Front half of the body cover of an upright mobile robot. Datum: robot axis and floor; bearings from straight ahead.

- Below: a skirt of radius 250, ending at height 157. Above: a cover of radius 205, starting at 991.
- Two revolving doors at ±60°, 147 wide, heights 347 to 911, flush with radius 205. They sweep 75.3 mm about axes at radius 172.
- A lidar, 165 ahead of the axis, needs an open view at heights 221 to 245 over about 150° round the robot's axis. From where it stands, that is about 230°.
- Two 16 mm rangers at ±16°, height 380; a camera cable at 0°, height 548.
- A console overhangs the top front. Its stop switch reaches in to radius 186, height 951.
- Threaded fixings: height 169 at ±20° and ±85°; heights 530 and 725 at ±87.5°; height 952 at ±85°.
- It carries a light trim panel, itself and knocks. Indoors, with disinfectant mist and UV-C: each door has a 36 W lamp on its back, which faces out once the door has turned.
- Yearly need: 300.

Most of this part is openings, so the question is what holds the strips between them. I vacuum-form the half drum in ABS, 5 mm sheet down to 3 mm, and rout the openings afterwards. The half shape narrows toward the front and draws off its form in one direction.

Each door opening is 153 × 577 mm, which leaves 3 mm on either side of the shut door. Only about 28 mm of wall remains between opening and seam. The fixings at 530 and 725 steady that strip.

With a door turned, its lamp shines on the opening's edges from about 60 mm, and on the shoulder below. UV-C makes bare ABS yellow and brittle. So the shell is painted an opaque white after routing, and the paint must cover the routed edges too.

Three overlapping cuts, 24 mm high, form one lidar slot of about 154°. The wall below it is held by the four screws at height 169. The top edge drops to 890 in the middle, so that the stop switch can reach in. Routed corners have a 4 mm radius. The shoulder leads from radius 250 to 205 without an undercut.

The part in FreeCAD (millimetres):

```python
"""Front shell."""

import math
import FreeCAD as App
import Part
from FreeCAD import Vector

WALL = 3  # vacuum-formed ABS
SEAM = 1
ROUTED_R = 4  # corners of routed openings
BASE_R = 250
BODY_R = 205
SHELL_Z = 158
BODY_TOP = 1006
COVER_DEPTH = 15
COVER_Z = BODY_TOP - COVER_DEPTH
SLOT_Z, SLOT_H, SLOT_MIDDLE, SLOT_END = 221, 24, 344, 70  # the lidar slot ends SLOT_END past the middle of the side doors
DRUM = [(BASE_R, SHELL_Z, 0), (BASE_R, 203, 50), (BODY_R, 278, 90), (BODY_R, COVER_Z - SEAM, 0)]
CAMERA_Z, CAMERA_HOLE = 548, 30
SONARS = (-16, 16)
SONAR_Z = 380
SONAR_D = 16
DOORS = (60, 180, 300)
OPENING_W, OPENING_Z, OPENING_H = 153, 342, 577
BRACKET_HOLE = 24  # cover screws stand this far from the foot of their bracket
BASE_SCREWS, TOP_SCREWS = (-85, -20, 20, 85), (-85, 85)  # from the middle of the shell
SEAMS, SEAM_SCREW, SEAM_SCREWS_Z = (90, 270), 2.5, (530, 725)  # the shells are screwed to a rail, so many degrees from each seam
PLATE_T = 6
DECK_Z, TOP_Z = 185, 922
DECK_TOP, TOP_TOP = (z + PLATE_T for z in (DECK_Z, TOP_Z))
BRACKET_T = 2
SHELL_SCREW_Z = DECK_TOP + BRACKET_T - BRACKET_HOLE
TOP_SCREW_Z = TOP_TOP + BRACKET_HOLE
SIDES = (-1, 1)  # left, right


def facing(bearing, r=0, z=0):
    """Upright, with x pointing outward at that bearing."""
    turn = App.Placement(Vector(0, 0, 0), App.Rotation(Vector(0, 0, 1), 180 + bearing))
    return turn * App.Placement(Vector(r, 0, z), App.Rotation())


def outward(bearing, r, z):
    """With z pointing outward at that bearing, and y up."""
    upright = App.Rotation(Vector(0, 1, 0), Vector(0, 0, 1), Vector(1, 0, 0))
    return facing(bearing, r, z) * App.Placement(Vector(0, 0, 0), upright)


def inset(outline, wall):
    """The outline of a round cover, a wall further in."""
    ways = [math.atan2(b[1] - a[1], b[0] - a[0]) for a, b in zip(outline, outline[1:])]
    rows = []
    for (r, z, blend), a, b in zip(outline, ways[:1] + ways, ways + ways[-1:]):
        reach, way = wall / math.cos((b - a) / 2), (a + b) / 2
        rows.append((r - reach * math.sin(way), z + reach * math.cos(way), blend and blend - math.copysign(wall, b - a)))
    return rows


def rounded(outline):
    """A face in XY through (x, y, blend radius)."""
    points = [Vector(x, y, 0) for x, y, blend in outline]
    corners = []
    for i, (x, y, blend) in enumerate(outline):
        corner = points[i]
        if not blend:
            corners.append((corner, None, corner))
            continue
        a = (points[i - 1] - corner).normalize()
        b = (points[(i + 1) % len(points)] - corner).normalize()
        half = a.getAngle(b) / 2
        reach = blend / math.tan(half)
        middle = corner + (a + b).normalize() * (blend / math.sin(half) - blend)
        corners.append((corner + a * reach, middle, corner + b * reach))
    edges = []
    for (start, middle, end), following in zip(corners, corners[1:] + corners[:1]):
        if middle:
            edges.append(Part.Arc(start, middle, end).toShape())
        edges.append(Part.LineSegment(end, following[0]).toShape())
    return Part.Face(Part.Wire(edges))


def opening(bearing, z, high, wide, corner=ROUTED_R):
    """What the router takes out of a cover, square to it at that bearing."""
    x, y = wide / 2, high / 2
    window = rounded([(-x, -y, corner), (x, -y, corner), (x, y, corner), (-x, y, corner)])
    return window.extrude(Vector(0, 0, 120)).transformed(outward(bearing, 150, z + high / 2).toMatrix())


def half_cover(outline):
    # Front and rear halves meet in a seam on each side
    wall = rounded(outline + inset(outline, WALL)[::-1])
    wall.rotate(Vector(0, 0, 0), Vector(1, 0, 0), 90)
    cover = wall.revolve(Vector(0, 0, 0), Vector(0, 0, 1), 360)
    rear = Part.makeBox(300, 600, 1100, Vector(-SEAM / 2, -300, 0))
    return cover.cut(rear)


def shell_screws():
    low = [outward(b, BASE_R, SHELL_SCREW_Z) for b in BASE_SCREWS]
    edges = [outward(side * (SEAMS[0] - SEAM_SCREW), BODY_R, z) for side in SIDES for z in SEAM_SCREWS_Z]
    return low + edges + [outward(b, BODY_R, TOP_SCREW_Z) for b in TOP_SCREWS]


def shell_holes():
    holes = [(place, 4.5) for place in shell_screws()]
    return holes + [(outward(b, BODY_R, SONAR_Z), SONAR_D) for b in SONARS]


def drills(holes):
    return [Part.makeCylinder(d / 2, 20, Vector(0, 0, -12)).transformed(place.toMatrix()) for place, d in holes]


def console_notch():
    """The front shell's top edge drops under the console."""
    side = [(60, 890), (88, COVER_Z - 21), (128, COVER_Z + 7), (128, COVER_Z + 20)]
    outline = side + [(-y, z) for y, z in reversed(side)]
    notch = rounded([(y, z, ROUTED_R) for y, z in outline])
    return notch.extrude(Vector(0, 0, 120)).transformed(outward(0, 150, 0).toMatrix())


cuts = []
for bearing in DOORS[::2]:
    cuts.append(opening(bearing, OPENING_Z, OPENING_H, OPENING_W))
    cuts.append(opening(bearing, SLOT_Z, SLOT_H, 2 * SLOT_END))
cuts.append(opening(0, SLOT_Z, SLOT_H, SLOT_MIDDLE))
cuts.append(opening(0, CAMERA_Z - CAMERA_HOLE / 2, CAMERA_HOLE, CAMERA_HOLE))
cuts.append(console_notch())
cuts += drills(shell_holes())

shell = half_cover(DRUM)
for tool in cuts:
    shell = shell.cut(tool)

result = shell.removeSplitter()
Part.show(result)
```
